Under a drone's tail cone, a finned aluminium cover cools a motor controller in the airstream. This piece seats the flat cover in the curved skin. Datum: centre of the cover's inner face, z up into the cone.

- Cover: 44 mm wide, 60 mm long, base 1.5 mm thick, with four 2.4 mm holes spaced 35 x 52 mm. It is removed for service.
- Controller, bonded on the cover: 22 mm wide, 44 mm long, 11 mm high. It must pass through with its plugs.
- Skin: formed ASA, 1.2 mm. Its outer keel runs about 4 mm below the datum and roughly parallel to the cover; the cone there is about 53 mm in half width and 46 mm deep.
- The skin's opening is 46.4 x 62.4 mm, with 3.5 mm corners.
- Cover and controller weigh under 0.1 kg; the cover may reach about 80 °C.

Needed: 120 a year.

This piece is an adapter: flat toward the cover, curved toward the skin. The load is trivial; heat and growth are what matter. I print it in ASA, which bears the cover's heat and grows with the ASA skin it is bonded to.

The flange measures 56 x 72 mm, so about 5 mm of it laps the skin all round the opening. Its underside follows the skin's inside with 0.1 mm for glue.

The cover lies in a recess as large as the skin's opening, against a flat land 4.8 mm thick. That depth gives 2.2 mm tapping screws their grip in 1.8 mm pilot holes.

The window is 28 x 54 mm. It clears the controller by 3 mm at the sides and 5 mm at the ends, and leaves land beside it for the screws.

The model, in build123d:

```python
"""Pusher frame. Bonded round the opening in the cone's belly. The origin lies 1.12 under the centre of the cover's inner face, z up into the cone"""

import math
from functools import cache
from build123d import *

BOND = 0.08  # half the glue line between two skins
SEAM = 0.15  # between a skin's end and its neighbour
PILOT = 1.8
HULL = [  # y, half width, depth under the axis, height over it
    (-456, 0, 0, 0), (-420, 44, 35, 39), (-340, 79, 55, 79), (-200, 103, 73, 95), (0, 110, 95, 95),
    (200, 90, 81, 83), (400, 62, 55, 69), (600, 38, 32, 51), (838, 27, 27, 27)]
HULL_FULLNESS, HULL_DRAFT = 2.9, 1.5
SHELL = 1.2
POD = (-425, 200)  # here pod and cone are formed apart and lap on a ring
CONE = (POD[1], 570)
SKIN = 1
SINK_GAP = 1.2
SINK_R = 3.5
PUSHER_COVER, PUSHER_COVER_AT, PUSHER_COVER_TILT = (44, 60), (475, 3), 7  # under the cone; y, and how far its bay lies over the keel
PUSHER_COVER_SCREWS = (35, 52)
PUSHER_OPENING = (28, 54)
PUSHER_FRAME_T = 4.8


def spot(place, *point):
    """Where a point of a placed piece lies."""
    return (place * Pos(*point)).position


def grid(width, length):
    return [(sx * width / 2, sy * length / 2) for sx in (1, -1) for sy in (1, -1)]


def peg(d, start, end, on=Location()):
    start, end = spot(on, *start), spot(on, *end)
    return Solid.make_cylinder(d / 2, (end - start).length, Plane(start, z_dir=end - start))


def cut(*solids):
    """Takes these from the part that is being built."""
    add(list(solids), mode=Mode.SUBTRACT)


def fair(points):
    return Edge.make_spline([Vector(p) for p in points], parameters=list(range(len(points))))


HULL_CURVE = Edge.make_spline([Vector(*row[1:]) for row in HULL], parameters=[math.sqrt(row[0] - HULL[0][0]) for row in HULL]).geom_adaptor()


def hull_point(y, turn, side):
    """A point of the outside: turn runs from 0 on the left flank to pi on the right, over the top (1) or the belly (-1)."""
    half, under, over = HULL_CURVE.Value(math.sqrt(y - HULL[0][0])).Coord()
    high = over if side > 0 else under
    power = 2 + (HULL_FULLNESS - 2) * math.sin(math.pi / 2 * max(half - HULL[-1][1], 0) / (HULL[4][1] - HULL[-1][1]))
    c, s = math.cos(turn), math.sin(turn)
    size = (abs(c) ** power + abs(s) ** power) ** (1 / power)
    return Vector((half - math.tan(math.radians(HULL_DRAFT)) * high * s / size) * c / size, y, side * high * s / size)


def hull_points(y, side, off, lift=0):
    """Half a section, off from the outside square to the skin."""
    points = []
    for k in range(17):
        turn = math.pi * k / 16
        way = (hull_point(y, turn + 1e-4, side) - hull_point(y, turn - 1e-4, side)).normalized()
        out = Vector(way.Z, 0, -way.X) * side
        slope = (hull_point(y + 0.1, turn, side) - hull_point(y - 0.1, turn, side)).dot(out) / 0.2
        point = hull_point(y, turn, side) + out * off * math.hypot(1, slope)
        points.append(Vector(point.X, y, (point.Z if 0 < k < 16 else 0) + side * lift))
    return points


def stations(span):
    """Where the sections lie: closer toward the nose."""
    first, last = (math.sqrt(y - HULL[0][0]) for y in span)
    count = max(round((last - first) / 1.2), 3)
    return [HULL[0][0] + (first + (last - first) * k / count) ** 2 for k in range(count + 1)]


@cache
def half_hull(span, side, off):
    curves = [fair(hull_points(y, side, off, BOND)) for y in stations(span)]
    return Solid.make_loft([Wire([curve, Edge.make_line(curve @ 1, curve @ 0)]) for curve in curves])


def crown(y, side):
    return hull_point(y, math.pi / 2, side).Z + side * BOND


PUSHER_BAY = Pos(0, PUSHER_COVER_AT[0], crown(PUSHER_COVER_AT[0], -1) + PUSHER_COVER_AT[1]) * Rot(PUSHER_COVER_TILT, 0, 0)  # on the fuselage
FRAME_FOOT = SKIN + 0.12  # height of the land, and so of the cover's inner face, over the origin
CONE_SKIN = (CONE[0] + 2 * SEAM, CONE[1])

inside, (width, length) = half_hull(CONE_SKIN, -1, -SHELL - 0.1).moved(PUSHER_BAY.inverse()), PUSHER_COVER
with BuildPart() as p:
    with BuildSketch(Plane.XY.offset(FRAME_FOOT + PUSHER_FRAME_T)):
        RectangleRounded(width + 12, length + 12, 8)
    extrude(amount=-11)
    add(inside, mode=Mode.INTERSECT)
    with BuildSketch(Plane.XY.offset(FRAME_FOOT)):
        RectangleRounded(width + 2 * SINK_GAP, length + 2 * SINK_GAP, SINK_R)
    extrude(amount=-8, mode=Mode.SUBTRACT)
    with BuildSketch():
        RectangleRounded(*PUSHER_OPENING, 4)
    extrude(amount=8, mode=Mode.SUBTRACT)
    cut(*[peg(PILOT, (x, y, 0), (x, y, 8)) for x, y in grid(*PUSHER_COVER_SCREWS)])

result = p.part
```
